One block joins a toy robot's body to the frame that bears its wings and head, and a child must be able to slide both joints together. The datum is the middle of a square plate on the body's back: 12 × 12 × 1.8 mm, on a 6 mm pillar 2.5 mm long, with ribs 0.27 mm high on its pillar. The block comes down over it from above. The shoulder frame then slides on from behind: its T-slot faces down, 9 mm above the datum and centred 6 mm behind the body, with lips 6.04 mm apart and 2.4 mm thick over a space of 12.04 × 1.84 mm. If a wing is held fast, its servo twists the joint with 0.39 N m about the front-to-back axis. We need 30,000 a year.

So the block needs a slot in front, open at the bottom, and a plate on top. I make it 17.8 mm square and 11.8 mm deep in ABS, which puts the upper plate on its centre line.

The twist bends the upper pillar. Solid and 6 mm square, it sees 390 / 36 = 11 MPa, which is safe. In the front slot the lips must give 0.25 mm to let the body's ribs pass. Slits 11.4 mm long beside them leave narrow strips that can spring.

A solid block behind the slot would sink as it cools, so a pocket from the rear leaves a rim about 1.5 mm thick. The mould parts through the middle of the upper plate, which is drafted both ways from there except on the two edges that seat. One slide forms the slot, and two more form slits in the block's sides.

CAD program (CadQuery, mm):

```python
"""Spine block. A T-slot in front, a slide plate on the side opposite its mouth.
The origin lies on the body's back, at the middle of the body's plate; x points down and z toward the body."""

import math
import cadquery as cq

P = 6  # hole pitch
GAP = 0.1  # every face stands this far inside its line of the grid
HOLE = 3.8
THIN = P / 2  # length of a hole that takes a pin's short end
DRAFT, SLIDE_DRAFT = 1, 0.6
PLATE = 12
PLATE_T = 1.8
PILLAR = 6
PILLAR_H = 2.5
DETENT, DETENT_ROOT, DETENT_CREST, LIP_PLAY = 0.27, 0.7, 0.3, 0.02  # about 15 N on and 40 N off
LIP_CREST, LIP_RAMP, LIP_ROUND = 1.2, 3, 1.2  # where a lip's crest and its lead-in end; the radius at its mouth
SPRING_X, SPRING_Y = (-3.7, 7.7), (4.4, 5.4)  # slits let the lips spring; long, and in every slot, to keep them under 1.5% strain
RELIEF_END, RELIEF = -4.6, 1  # frees the inner end of each lip
SEAT_FROM, SEAT_PLAY, SEAT_LEAD = 5.4, 0.02, 10  # the lands that hold a seated plate: inner edge, play a side, angle of their lead-in
WAY_LENGTH = 45
SOCKET = 3 * P - 2 * GAP  # square of a block that has a T-slot
BLOCK_SLIT, SEAT_SLIT_X, SIDE_SLIT_Z = (5, 1), -6.1, -3.3  # slits in a block's face and sides
SPINE_DEPTH = 12


def lean(depth, angle=SLIDE_DRAFT):
    return depth * math.tan(math.radians(angle))


def brick(x, y, z):
    """A block between the two values of each coordinate."""
    (x0, x1), (y0, y1), (z0, z1) = sorted(x), sorted(y), sorted(z)
    return cq.Workplane("XY").box(x1 - x0, y1 - y0, z1 - z0, centered=False).translate((x0, y0, z0))


def drafted(place, wide, high, deep, radius=0.0, draft=DRAFT):
    """A block that stands on the place and narrows along its z."""
    if radius:
        outline = cq.Sketch().rect(wide, high).vertices().fillet(radius)
        return cq.Workplane(place).placeSketch(outline).extrude(deep, taper=draft)
    return cq.Workplane(place).rect(wide, high).extrude(deep, taper=draft)


def slide_plate(foot=GAP, detents=4):
    """The male half of the slide joint, standing on z = 0."""
    male = cq.Workplane("XY", origin=(0, 0, -foot)).rect(PILLAR, PILLAR).extrude(PILLAR_H + foot)
    detent = (
        cq.Workplane("XY", origin=(PILLAR / 2, 0, -foot))
        .polyline([(0, -DETENT_ROOT), (DETENT, -DETENT_CREST), (DETENT, DETENT_CREST), (0, DETENT_ROOT)])
        .close()
        .extrude(PILLAR_H + foot)
    )
    for i in range(detents):
        male = male.union(detent.rotate((0, 0, 0), (0, 0, 1), i * 360 / detents))
    plate = (
        cq.Workplane("XY", origin=(0, 0, PILLAR_H))
        .rect(PLATE, PLATE)
        .extrude(PLATE_T)
        .edges("|Z")
        .fillet(1)
    )
    return male.union(plate)


def parted_slide_plate(foot):
    """For a mould that opens along its y: the plate is drafted both ways from its middle, but for the two edges on which it seats."""
    middle = (0, 0, PILLAR_H + PLATE_T / 2)
    half = PILLAR / 2 + DETENT
    male = brick((-half, half), (-half, half), (-foot, PILLAR_H))
    male = male.union(brick((-PILLAR / 2, PILLAR / 2), (-PILLAR / 2, PILLAR / 2), (0, middle[2])))
    for s in (-1, 1):
        place = cq.Plane(middle, (1, 0, 0), (0, s, 0))
        male = male.union(drafted(place, PLATE, PLATE_T, PLATE / 2, draft=SLIDE_DRAFT))
    for s in (-1, 1):
        male = male.union(brick((s * SPRING_Y[1], s * PLATE), (-PLATE, PLATE), (0, P)))
    return male.intersect(slide_plate(foot))


def plate_way():
    """The wide part of a T-slot: under the face z = 0, seated at the origin, open toward +x.
    It is drafted, but for lands round both edges of the seated plate, which leave it 0.2 degrees to rock."""
    length = WAY_LENGTH + PLATE / 2 + GAP
    grown, middle = 2 * (GAP + lean(length)), -PILLAR_H - PLATE_T / 2
    mouth, run_in = cq.Plane((WAY_LENGTH, 0, middle), (0, 1, 0), (-1, 0, 0)), WAY_LENGTH - PLATE / 2
    flared = 2 * (SEAT_PLAY + lean(run_in, SEAT_LEAD))
    return (
        cq.Workplane("XY", origin=(0, 0, middle))
        .box(2 * PLATE, PLATE + 2 * SEAT_PLAY, PLATE_T + 2 * SEAT_PLAY)
        .union(drafted(mouth, PLATE + flared, PLATE_T + flared, run_in, draft=SEAT_LEAD))
        .union(brick((-PLATE, WAY_LENGTH), (-SEAT_FROM, SEAT_FROM), (0, -P)))
        .intersect(drafted(mouth, PLATE + grown, PLATE_T + grown, length, draft=SLIDE_DRAFT))
    )


def pillar_way(mouth=SOCKET / 2):
    """The narrow part of a T-slot. Its lips close on the pillar, a notch in each takes a detent, and they are rounded at the mouth."""
    tight = PILLAR / 2 + LIP_PLAY
    free = tight + DETENT
    back, turn = -free - GAP, RELIEF_END + RELIEF / 2

    def entry(angle):
        a = math.radians(angle)
        return mouth - LIP_ROUND + LIP_ROUND * math.cos(a), free + LIP_ROUND + LIP_ROUND * math.sin(a)

    end = entry(330)
    flare = (end[0] + 0.6 * math.cos(math.radians(60)), end[1] + 0.6 * math.sin(math.radians(60)))
    half = (
        cq.Workplane("XY", origin=(0, 0, 0.5))
        .moveTo(back, 0)
        .lineTo(back, tight - RELIEF)
        .lineTo(turn, tight - RELIEF)
        .threePointArc((RELIEF_END, tight - RELIEF / 2), (turn, tight))
        .lineTo(-DETENT_ROOT - GAP, tight)
        .lineTo(-DETENT_CREST - GAP, free)
        .lineTo(DETENT_CREST + GAP, free)
        .lineTo(DETENT_ROOT + GAP, tight)
        .lineTo(LIP_CREST, tight)
        .lineTo(LIP_RAMP, free)
        .lineTo(mouth - LIP_ROUND, free)
        .threePointArc(entry(300), end)
        .lineTo(*flare)
        .lineTo(WAY_LENGTH, flare[1] + lean(WAY_LENGTH))
        .lineTo(WAY_LENGTH, 0)
        .close()
        .extrude(-0.5 - PILLAR_H)
    )
    return half.union(half.mirror("XZ"))


def spring_slits(depth=PILLAR_H):
    """They leave the edge of each lip as a beam, which a detent pushes aside by 0.25."""
    return (
        cq.Workplane("XY")
        .pushPoints([(sum(SPRING_X) / 2, s * sum(SPRING_Y) / 2) for s in (-1, 1)])
        .slot2D(SPRING_X[1] - SPRING_X[0], SPRING_Y[1] - SPRING_Y[0])
        .extrude(-depth)
    )


def t_slot(mouth=SOCKET / 2):
    return plate_way().union(pillar_way(mouth)).union(spring_slits())


def lip_holes(depth=THIN):
    """A hole through each lip of a T-slot. It ends at the slit, and leaves the spring whole"""
    return (
        cq.Workplane("XY")
        .pushPoints([(0, -P), (0, P)])
        .circle(HOLE / 2)
        .extrude(-depth)
        .cut(brick((-P / 2, P / 2), (-sum(SPRING_Y) / 2, sum(SPRING_Y) / 2), (0, -depth)))
    )


def seat_slit():
    """In a block's face, behind the seat."""
    long, wide = BLOCK_SLIT
    return brick((SEAT_SLIT_X - wide / 2, SEAT_SLIT_X + wide / 2), (-long / 2, long / 2), (0, -PILLAR_H))


def side_slit(side, reach=SOCKET / 2):
    """Through a block's side, into the T-slot."""
    long, wide = BLOCK_SLIT
    return brick((-long / 2, long / 2), (side * PLATE / 2, side * reach), (SIDE_SLIT_Z - wide / 2, SIDE_SLIT_Z + wide / 2))


def slotted_face(depth, radius=3):
    """A square block under z = 0, drafted both ways from its middle."""
    upper, lower = [
        drafted(cq.Plane((0, 0, -depth / 2), (1, 0, 0), (0, 0, way)), SOCKET, SOCKET, depth / 2 - GAP, radius)
        for way in (1, -1)
    ]
    return upper.union(lower)


SPINE_PLATE = cq.Location(cq.Plane((-1.5 * P, 0, -SPINE_DEPTH / 2), (0, 1, 0), (-1, 0, 0)))


def spine_pocket():
    place = cq.Plane((0, 0, -SPINE_DEPTH), (1, 0, 0), (0, 0, 1))
    return drafted(place, SOCKET - 3, SOCKET - 3, SPINE_DEPTH / 2 - GAP, 1.5)


block = (
    slotted_face(SPINE_DEPTH)
    .union(cq.Workplane(obj=parted_slide_plate(0.3).val().moved(SPINE_PLATE)))
    .cut(t_slot())
    .cut(lip_holes())
    .cut(seat_slit())
    .cut(side_slit(-1))
    .cut(side_slit(1))
    .cut(spine_pocket())
)

result = block
```
